I need the gear before last in a toy's lifting gearbox, loose on a fixed 2 mm steel pin. Positions are along that pin, from the case's split plane.

- Driven by: a nylon pinion, 10 teeth, module 0.5, shifted +0.3, from 4.1 to -3.0, 10.5 mm away. Step it down 3.2 to 1.
- Drives: a nylon gear, 36 teeth, module 0.7, shifted -0.3, from -3.2 to -8.0, 16.1 mm away.
- Case bosses, 3.9 across, face it at 0.6 and -8.6.

A clutch limits the driven gear to 0.3 N m, which is 24 N at its teeth. It runs greased, in short bursts, both ways. Volume is 200,000 a year, and it should run without any finishing.

The ratio and centre distances give a wheel of 32 teeth and a pinion of 10. Moulded as one piece, they need no joint to carry the torque. Acetal suits it: it runs well on steel, and both mates are nylon, so like doesn't rub on like.

The pinion is the loaded end. At 24 N its teeth bend with 24 / (0.7 x 4.8 x 0.25) = 29 MPa, which acetal bears. It is shifted out by 0.3, which thickens the roots of so few teeth, and it runs 0.4 past the driven gear's end. The wheel is 3 mm wide and shifted in to match.

Overall length is 8.8 in a gap of 9.2. The bore is 2.15. On its free side the wheel is recessed by 1.3 mm to a 1.7 web, so that it cools evenly. A small pad beside the hub takes the gate: its scar then stays clear of the 3.9 boss that the gear runs against.

The part in CadQuery (millimetres):

```python
"""Third gear."""

from math import acos, cos, degrees, pi, radians, sin, tan
import cadquery as cq


def polar(centre, radius, angle):
    return centre[0] + radius * cos(radians(angle)), centre[1] + radius * sin(radians(angle))


MODULE, OUTPUT_MODULE, SHIFT, BACKLASH, FACE = 0.5, 0.7, 0.3, 0.1, 3
PINION_TEETH = 10
STAGE_TEETH = 32
SHAFT_RUN = 2.15
GATE_R, GATE_PAD = 2.8, 1.4  # a lift gear is gated on a pad beside its hub, clear of the boss that it runs against
THIRD_SPAN = (-1.1, -8.4)


def toothed(teeth, module, z0, z1):
    """Involute teeth of 20 degrees. Pinions are shifted out and their wheels in."""
    shift = SHIFT if teeth <= PINION_TEETH else -SHIFT
    pitch = module * teeth / 2
    base, root, tip = pitch * cos(radians(20)), pitch + module * (shift - 1.25), pitch + module * (shift + 0.9)
    involute = lambda r: tan(acos(min(base / r, 1))) - acos(min(base / r, 1))
    half = lambda r: degrees((module * (pi / 2 + 2 * shift * tan(radians(20))) - BACKLASH / 2) / (2 * pitch) + involute(pitch) - involute(r))
    start = max(base, root)
    radii = (start, (start + tip) / 2, tip)
    outline = cq.Workplane("XY", origin=(0, 0, z0)).moveTo(*polar((0, 0), root, -half(start)))
    for k in range(teeth):
        middle = k * 360 / teeth
        rise, fall = ([polar((0, 0), r, middle + way * half(r)) for r in radii] for way in (-1, 1))
        foot = polar((0, 0), root, middle + half(start))
        outline = (
            outline.lineTo(*rise[0])
            .threePointArc(rise[1], rise[2])
            .lineTo(*fall[2])
            .threePointArc(fall[1], fall[0])
            .lineTo(*foot)
        )
        if k < teeth - 1:
            toe = polar((0, 0), root, middle + 360 / teeth - half(start))
            outline = outline.lineTo(*toe)
    return outline.close().extrude(z1 - z0)


def compound_gear(teeth, wheel_z, pinion_z, pinion_module=MODULE):
    """A wheel, thinned to a web on its free side, with a pinion below. wheel_z: the wheel's middle; pinion_z: the pinion's end."""
    free = wheel_z + FACE / 2
    wheel = toothed(teeth, MODULE, wheel_z - FACE / 2, free)
    pinion = toothed(PINION_TEETH, pinion_module, pinion_z, wheel_z)

    depth = 1.3
    lean = depth * tan(radians(3))
    rim, hub = (MODULE * teeth - 4.2) / 2, 4.4 / 2
    recess = (
        cq.Workplane("XZ")
        .polyline([(hub, free), (rim, free), (rim - lean, free - depth), (hub + lean, free - depth)])
        .close()
        .revolve(360, (0, 0), (0, 1))
    )

    length = GATE_R + GATE_PAD / 2
    spread = 2 * (free - wheel_z) * tan(radians(3))
    gate = (
        cq.Workplane("XY", origin=(length / 2, 0, free))
        .rect(length, GATE_PAD)
        .workplane(offset=wheel_z - free)
        .rect(length + spread, GATE_PAD + spread)
        .loft(ruled=True)
    )

    bore = cq.Workplane("XY").circle(SHAFT_RUN / 2).extrude(20, both=True)
    return wheel.union(pinion).cut(recess).union(gate).cut(bore)


result = compound_gear(STAGE_TEETH, *THIRD_SPAN, OUTPUT_MODULE)
```
